Fifty identical sheets, bonded together, form the 10 mm high core of a drone motor's stator. We need 150,000 sheets a year. Dimensions are from the motor's axis.

- Inside: a fixed tube, 16.96 mm across, with a 2 mm locating pin centred at radius 8.5 mm
- Outside: 24 magnet poles turn round the core, their faces at radius 20.22 mm; the gap should be close to 0.2 mm
- 18 teeth, each wound with seven turns of 0.9 mm wire in one layer, laid in from outside
- 0.15 mm of insulation will cover the slot walls
- Each tooth carries 31 microwebers, alternating at up to 1,776 Hz
- Torque on the core: up to 0.52 N m

Ten millimetres in fifty sheets makes each 0.2 mm thick. That suits 1,776 Hz, as eddy loss grows with the square of thickness. At 150,000 a year a progressive die pays, running silicon steel strip of the 0.2 mm grade, NO20, precoated with bonding varnish. It cuts the bore and pole faces last, because the running gap is only 0.22 mm.

Teeth are 2 mm wide: 31 microwebers over 2 × 10 mm is 1.55 T, close to saturation, so a narrower tooth would cost torque. Behind the slots, 1.5 mm of steel carries half that flux each way. The 5 mm shoes gather flux and hold the coil in, yet leave 1.7 mm between them, or 1.4 mm once insulated, so the wire passes.

The pin's 2.1 mm notch lies behind a tooth, where it leaves about 1 mm of steel to the slot on either side.

CAD program (FreeCAD, mm):

```python
"""Stator lamination. One sheet of the core, with a tooth and the locating notch on +x."""

from math import radians, sin

import FreeCAD as App
import Part
from FreeCAD import Vector

STATOR_D, STATOR_BORE = 40, 17
SHEET_T = 0.2
TEETH, TOOTH_W = 18, 2
SHOE_W = 5  # leaves a slot mouth of 1.4 over the epoxy, one and a half times the wire
SHOE_ROOT, SHOE_TIP = 18.6, 19.1  # the shoe's back slopes between these two distances from the axis
SLOT_ROOT_R, SHOE_R, SLOT_RUN_OUT = 0.9, 0.2, 0.6
NOTCH_D = 2.1
TOOTH_ANGLE = 360 / TEETH


def slot_corners():
    """Corners (x, y, radius) of one winding slot, about +x."""
    half = TOOTH_ANGLE / 2
    flank = [(SHOE_ROOT, TOOTH_W / 2), (SHOE_TIP, SHOE_W / 2), (STATOR_D / 2 + SLOT_RUN_OUT, SHOE_W / 2)]
    turn = App.Rotation(Vector(0, 0, 1), -half)
    side = [turn.multVec(Vector(x, y, 0)) for x, y in flank]
    return [
        (TOOTH_W / 2 / sin(radians(half)), 0, SLOT_ROOT_R),
        *((p.x, p.y, SHOE_R) for p in side),
        *((p.x, -p.y, SHOE_R) for p in reversed(side)),
    ]


def stator_slot():
    points = [Vector(x, y, 0) for x, y, _ in slot_corners()]
    profile = Part.Face(Part.makePolygon(points + points[:1]))
    slot = profile.extrude(Vector(0, 0, SHEET_T))
    for x, y, radius in slot_corners():
        middle = Vector(x, y, SHEET_T / 2)
        corner = min(slot.Edges, key=lambda e: e.CenterOfMass.distanceToPoint(middle))
        slot = slot.makeFillet(radius, [corner])
    return slot


slot = stator_slot()
sheet = Part.makeCylinder(STATOR_D / 2, SHEET_T)
sheet = sheet.cut(Part.makeCylinder(STATOR_BORE / 2, SHEET_T))
sheet = sheet.cut(Part.makeCylinder(NOTCH_D / 2, SHEET_T, Vector(STATOR_BORE / 2, 0, 0)))
sheet = sheet.cut([
    slot.rotated(Vector(0, 0, 0), Vector(0, 0, 1), (i + 0.5) * TOOTH_ANGLE)
    for i in range(TEETH)
])

result = sheet.removeSplitter()
Part.show(result)
```
